A quarter-turn lock in a 1.5 mm cabinet door needs this body to guide its spindle, keep out water to IP65 and stop its cam at both ends of 90°. Measured from the door's outer face, the hole is 22.5 mm with flats 20.5 mm apart and a 22 x 28 mm seal ring in front of it is squeezed to 1 mm; an M22 x 1.5 panel nut, 27 mm across flats and 5 mm thick, holds the body from behind; the spindle has a 16.5 mm head from 4 mm in front to 7 mm behind, an 11.9 mm journal, and an O-ring of 1.5 mm cord in a 9.6 mm groove 11 mm behind, and the cam, 15 mm wide and 4.76 mm thick, has its front face 21.5 mm behind. Seen from the front, the cam points right when shut, parallel to the flats, and turns upward to open. The key applies 1.5 N m, one lock may have to hold 550 N alone, pulling the spindle inward, and 4,000 are needed a year, two to a door.

A flange, a stepped well, flats and cam stops in one small body suit zinc die casting at 4,000 a year. Two slides form the M22 thread and its flats. The cored bore is then drilled and reamed to 12 mm for the O-ring, and the piece is chrome plated.

The 28 mm flange covers the seal ring. Flats 20 mm apart keep the body from turning with the key. Behind the thread it narrows to 19.8 mm, so that the panel nut passes over. The well's floor, 7 mm behind the door's face, bears the spindle's head.

The bore leaves the O-ring (12 - 9.6) / 2 = 1.2 mm, a squeeze of 20%, and a cone at its mouth leads the ring in.

At the rear, the body ends 0.2 mm before the cam, and part of its rim runs on beside it as the stop. At a mean lever of 4.3 mm the key presses with 1,500 / 4.3 = 350 N, or about 18 MPa.

CAD program (build123d, mm):

```python
"""Lock housing. z = 0 on the door's face."""

from build123d import *

DEPTH = 200
SHEET = 1.52
BODY_DEPTH = 180
LOCK_D = 22
LOCK_FLATS = 20
LOCK_SHAFT = 12
LOCK_FLOOR = -7
LOCK_FLANGE_D, LOCK_SEAT, LOCK_TOP, LOCK_THREAD = 28, 1, 5, (1.5, 16)  # pitch and length
CAM_T = 4.76
CAM_W = 15
CAM_Z = BODY_DEPTH - SHEET - DEPTH  # the cam bears behind the cabinet's front flange
LOCK_WELL_D, LOCK_LEAD_IN, LOCK_END = 18.4, 1.5, CAM_Z + 0.2
CUT, KEEP = Mode.SUBTRACT, Mode.INTERSECT


def level(z):
    return Plane.XY.offset(z)


def rects(plane, w, h, spots=((0, 0),), r=0):
    with BuildSketch(plane) as sketch:
        with Locations(*spots):
            RectangleRounded(w, h, r) if r else Rectangle(w, h)
    return sketch.sketch


def discs(plane, d, spots=((0, 0),)):
    with BuildSketch(plane) as sketch:
        with Locations(*spots):
            Circle(d / 2)
    return sketch.sketch


def outline(plane, points, r=0):
    points = [Vector(p) for p in points]
    if sum(a.cross(b).Z for a, b in zip(points, points[1:] + points[:1])) < 0:
        points.reverse()
    with BuildSketch(plane) as sketch:
        Polygon(*points, align=None)
        if r:
            fillet(sketch.vertices(), r)
    return sketch.sketch


def drafted(sketch, amount, draft, both=False, mode=Mode.ADD):
    """An extrusion that narrows away from its sketch, with true planes and cones for flanks."""
    solids = []
    for face in sketch.faces():
        plane = Plane(face)
        flat, rise = plane.to_local_coords(face), (0, 0, abs(amount))
        solid = plane.location * (Solid.extrude_taper(flat, rise, draft) if draft else Solid.extrude(flat, rise))
        solids += [solid, solid.mirror(plane)] if both else [solid if amount > 0 else solid.mirror(plane)]
    add(solids, mode=mode)


def edges_at(part, height, axis=Axis.Z, near=0.01):
    return part.edges().filter_by_position(axis, height - near, height + near)


rear, seat = CAM_Z - CAM_T + 0.3, level(LOCK_SEAT)
with BuildPart() as housing:
    extrude(discs(seat, LOCK_D), rear - LOCK_SEAT)
    waist = [(LOCK_D / 2, -LOCK_THREAD[1]), (LOCK_FLATS / 2 - 0.1, -LOCK_THREAD[1] - 1), (LOCK_FLATS / 2 - 0.1, rear), (LOCK_D / 2, rear)]
    revolve(outline(Plane.XZ, waist), Axis.Z, mode=CUT)  # the nut passes over it to the thread
    extrude(rects(seat, LOCK_D + 2, LOCK_FLATS), rear - LOCK_SEAT, mode=KEEP)
    drafted(discs(seat, LOCK_FLANGE_D), LOCK_TOP - LOCK_SEAT, 1.5)
    fillet(edges_at(housing, LOCK_TOP), 2.5)
    fillet(edges_at(housing, LOCK_SEAT).sort_by(SortBy.LENGTH)[:-1], 0.4)
    drafted(discs(level(LOCK_TOP), LOCK_WELL_D), LOCK_FLOOR - LOCK_TOP, 2, mode=CUT)
    fillet(edges_at(housing, LOCK_TOP).sort_by(SortBy.LENGTH)[0], 0.8)
    fillet(edges_at(housing, LOCK_FLOOR), 0.4)
    Hole(LOCK_SHAFT / 2)
    drafted(discs(level(LOCK_FLOOR), LOCK_SHAFT + 1), -LOCK_LEAD_IN, 20, mode=CUT)  # leads the O-ring in
    with BuildSketch(level(LOCK_END)):  # what is left of the rim stops the cam after a quarter turn
        Circle(CAM_W / 2 + 0.3)
        Rectangle(LOCK_D, CAM_W, align=(Align.MIN, Align.CENTER))
        Rectangle(CAM_W, LOCK_D, align=(Align.CENTER, Align.MIN))
        Rectangle(LOCK_D, LOCK_D, align=Align.MIN)
    extrude(amount=-2 * CAM_T, mode=CUT)
    fillet([edge for edge in edges_at(housing, LOCK_END) if edge.geom_type == GeomType.LINE or CAM_W < 2 * edge.radius < CAM_W + 1], 0.3)

result = housing.part
```
